At the far end of an oud's pegbox, something has to hold the two cheeks at their spacing and back up the end cap, which may take a 50 N push. With the datum on the cheeks' open front edges at the tip, and distances from the tip taken along the line of the pegs, an arc of 60 mm radius that lies 11 mm below those edges, the cheeks are 23.5 mm deep, their inner faces stand about 18 mm apart and close in by 1.25° each, and a back plate follows their rear edges on a radius of 72.5 mm. The last peg crosses 20 mm before the tip and 11 mm below the front edges, with windings out to 4.5 mm radius; a 5 mm dowel crosses both cheeks 6 mm before the tip and 15 mm below the front edges; 300 sets are built a year.

The length is set between the peg and the dowel. At 12 mm, the block stops 8 mm short of the peg's centre, which leaves 3.5 mm to the windings, and the dowel's hole lies in the middle. The block fans out to 12.8 mm at the hole's depth, which leaves 3.9 mm of wood on each side.

The block starts 7 mm below the front edges and runs down to the back plate, so it is 16.5 mm deep and the dowel has at least 5.5 mm of wood above and below. Its mean length is 12.85 mm, so each cheek gets 12.85 × 16.5 = 212 mm², less 20 mm² for the dowel's hole, or 192 mm² of glue. Even if one face took the whole push, the shear would be 50 / 192 = 0.26 MPa.

Maple is hard enough to keep the dowel's hole true. The sides are routed flat to the cheeks' 1.25° lean, and the underside follows the back plate's curve, so that all the glue faces close.

The model, in OpenSCAD:

```openscad
/*
Tip block, drawn in its place in the pegbox.

The origin is on the line of the pegs at the pegbox's root. X runs toward the tip, Y out of the open front, Z along the pegs.
The brief's datum, the front edges at the tip, is at box_place(BOX_L, CHEEK_FRONT).
*/

$fn = 96;

BOX_CURVE = [[150, -13], [480, 15], [60, 25]];  // the line of the pegs; a low hump, then hollow, so that no string touches another's peg
BOX_LEAD = 5;
BOX_L = 190;
BOX_W = 40;
BOX_TOE = 1.25;
CHEEK_T = 7;
CHEEK_FRONT = 11;
CHEEK_BACK = -12.5;
TIP_L = 12;
BLOCK_SINK = 7;
DOWEL_D = 5;
DOWEL_SINK = 4;
BAND_STEPS = 24;  // facets along each curved face

// The unit vector to the left of a heading.
function leftward(heading) = [-sin(heading), cos(heading)];

// The point at a distance along a curve and to the left of it.
function station(arcs, run, left = 0, heading = 0, from = [0, 0], k = 0) =
    let (
        last = k == len(arcs) - 1,
        turn = arcs[k][1],
        step = last ? run : min(run, arcs[k][0] * abs(turn) * PI / 180),
        radius = arcs[k][0] * sign(turn),
        turned = heading + step / radius * 180 / PI,
        to = from + radius * (leftward(heading) - leftward(turned))
    )
    last ? to + left * leftward(turned)
         : station(arcs, run - step, left, turned, to, k + 1);

function box_place(run, height = 0) = station(BOX_CURVE, run, height, BOX_LEAD);

// A strip that follows the last arc of the box's curve.
module box_band(start, end, back = CHEEK_BACK, front = CHEEK_FRONT) {
    step = (end - start) / BAND_STEPS;
    polygon(concat(
        [for (i = [0 : BAND_STEPS]) box_place(start + i * step, back)],
        [for (i = [0 : BAND_STEPS]) box_place(end - i * step, front)]
    ));
}

// Half the width between the cheeks, at an inset from their outer faces.
function half_width(x, inset) = BOX_W / 2 - inset / cos(BOX_TOE) - x * tan(BOX_TOE);

TIP_DOWEL = box_place(BOX_L - TIP_L / 2, -DOWEL_SINK);

module between_cheeks() {
    root = half_width(0, CHEEK_T);
    tip = half_width(BOX_L + TIP_L, CHEEK_T);
    rotate([90, 0, 0])
        linear_extrude(height = 2 * BOX_W, center = true)
            polygon([[0, -root], [BOX_L + TIP_L, -tip], [BOX_L + TIP_L, tip], [0, root]]);
}

module dowel() {
    translate(TIP_DOWEL)
        cylinder(d = DOWEL_D, h = 2 * BOX_W, center = true);
}

module block() {
    difference() {
        intersection() {
            linear_extrude(height = 2 * BOX_W, center = true)
                box_band(BOX_L - TIP_L, BOX_L, front = CHEEK_FRONT - BLOCK_SINK);
            between_cheeks();
        }
        dowel();
    }
}

block();
```
